- Air actuator for the thumb or little finger of a therapy glove: pressure lengthens it, vacuum shortens it. 40,000 a year.
- Datum: x along its axis from the first of six guide bands. Millimetres.
- Air: +150 and -80 kPa. It must lengthen by 73 and still push with 12.6 N.
- Bands: inside radius 7.8, every 13.5. A 0.8 rib in each, 1.35 past its middle, reaches in to radius 6.1.
- Inlet: spigot 8.5 across from x -2.65, with a 9.2 barb near x 2; a crimped ring closes to 9.4 inside.
- Far end: a wall from x 79.5 to 80.8 with a slot 9.4 wide. Behind it is room to x 84.3, of which the flange of a bought stopper takes 2.2. The stopper's barb fits 3 mm tube.
- The maker can't blow-mould soft plastics; its thinnest wall in them is 0.6.

Since blowing is ruled out, I injection mould the bellows on a core, with the thinnest wall allowed, 0.6 mm. TPU of Shore 75 A keeps such a wall supple.

The bands' ribs must fall into grooves, so the folds are 2.7 mm apart, five to each band. Twenty-eight of them share the 73 mm and open to 5.3 mm each. Crests of 7.7 mm radius just clear the bands, and roots of 4.6 mm clear the ribs. The working area is about 115 mm²: 17.3 N at 150 kPa, less an estimated 4.5 N for the spring, leaves 12.8 N.

The neck has an 8.0 mm bore, stretched 6 % by the spigot, and a 0.7 mm wall for the ring to squeeze. The head is a 1.3 mm flange that catches behind the slot. The core is held through its 3 mm hole, which the stopper then shuts; air pressure squeezes the inner sleeve onto its stem.

Coming off the core stretches the roots by 78 %, so first shots need checking.

The model, in CadQuery:

```python
"""Short bellows."""

import math
import cadquery as cq

PITCH = 13.5
BAND_W = 7.5
FOLDS, CREST_R, ROOT_R, FOLD_TURN, SKIN, NECK_WALL = 5, 7.7, 4.6, 0.65, 0.6, 0.7
NECK_R = ROOT_R - SKIN + NECK_WALL  # the neck has the roots' bore, since it slides off the same core
FOLD = PITCH / FOLDS
CAP_X = 12
CAP_WALL = 1.3
HEAD_R, HEAD_LENGTH = 6.1, 3.5  # the bellows ends in a flat head, caught with its stopper behind the cap's wall
STOPPER_T = 2.2
STOPPER_GRIP = 4
HEAD_WALL = 1
STOPPER_X = CAP_X + CAP_WALL + HEAD_LENGTH - STOPPER_T
COLLAR_T = 1.1
NECK_X = COLLAR_T - BAND_W / 2
TUBE_BORE = 3
THUMB_SADDLES = 6


def draw_folds(line, crests, inside):
    """Continue a profile along the folds, with straight flanks between round crests and roots: forward on the outside, back on the inside."""
    skin = SKIN * inside
    crest, root = FOLD_TURN + SKIN / 2 - skin, FOLD_TURN - SKIN / 2 + skin
    high, low = CREST_R - SKIN / 2 - FOLD_TURN, ROOT_R - SKIN / 2 + FOLD_TURN
    flank = math.acos(2 * FOLD_TURN / math.hypot(FOLD / 2, high - low)) - math.atan2(high - low, FOLD / 2)
    c, s = math.cos(flank), math.sin(flank)
    middle = (math.pi / 2 + flank) / 2  # halfway round the half roots at the ends
    way = -1 if inside else 1
    xs = crests[::way]
    first, final = xs[0] - way * FOLD / 2, xs[-1] + way * FOLD / 2

    line = line.threePointArc(
        (first + way * root * math.cos(middle), low - root * math.sin(middle)),
        (first + way * root * c, low - root * s),
    )
    for x in xs:
        valley = x + way * FOLD / 2
        line = (
            line.lineTo(x - way * crest * c, high + crest * s)
            .threePointArc((x, high + crest), (x + way * crest * c, high + crest * s))
            .lineTo(valley - way * root * c, low - root * s)
        )
        if x != xs[-1]:
            line = line.threePointArc((valley, low - root), (valley + way * root * c, low - root * s))
    return line.threePointArc(
        (final - way * root * math.cos(middle), low - root * math.sin(middle)),
        (final, low - root),
    )


last = (THUMB_SADDLES - 1) * PITCH
bore = TUBE_BORE / 2
crests = [k * FOLD for k in range(1, round(last / FOLD) + FOLDS - 1)]
back, front = last + CAP_X + CAP_WALL, last + STOPPER_X
first, final, shoulder = crests[0] - FOLD / 2, crests[-1] + FOLD / 2, HEAD_R - (front - back) / 2 + 0.5

# The wall in x and radius: the neck, the folds, a second neck and the head with its sleeve
profile = (
    cq.Workplane("XY")
    .moveTo(NECK_X, NECK_R)
    .lineTo(first - 0.6, NECK_R)
    .lineTo(first - 0.3, ROOT_R)
    .lineTo(first, ROOT_R)
)
profile = draw_folds(profile, crests, False)
profile = (
    profile.lineTo(back, ROOT_R)
    .lineTo(back, shoulder)
    .threePointArc(((back + front) / 2, HEAD_R), (front, shoulder))
    .lineTo(front, bore)
    .lineTo(front - STOPPER_GRIP, bore)
    .lineTo(front - STOPPER_GRIP, bore + HEAD_WALL - 0.1)
    .lineTo(back, bore + HEAD_WALL)
    .lineTo(back, ROOT_R - HEAD_WALL)
    .lineTo(final, ROOT_R - SKIN)
)
profile = draw_folds(profile, crests, True)

result = (
    profile.lineTo(NECK_X, NECK_R - NECK_WALL)
    .close()
    .revolve(360, (0, 0, 0), (1, 0, 0))
)
```
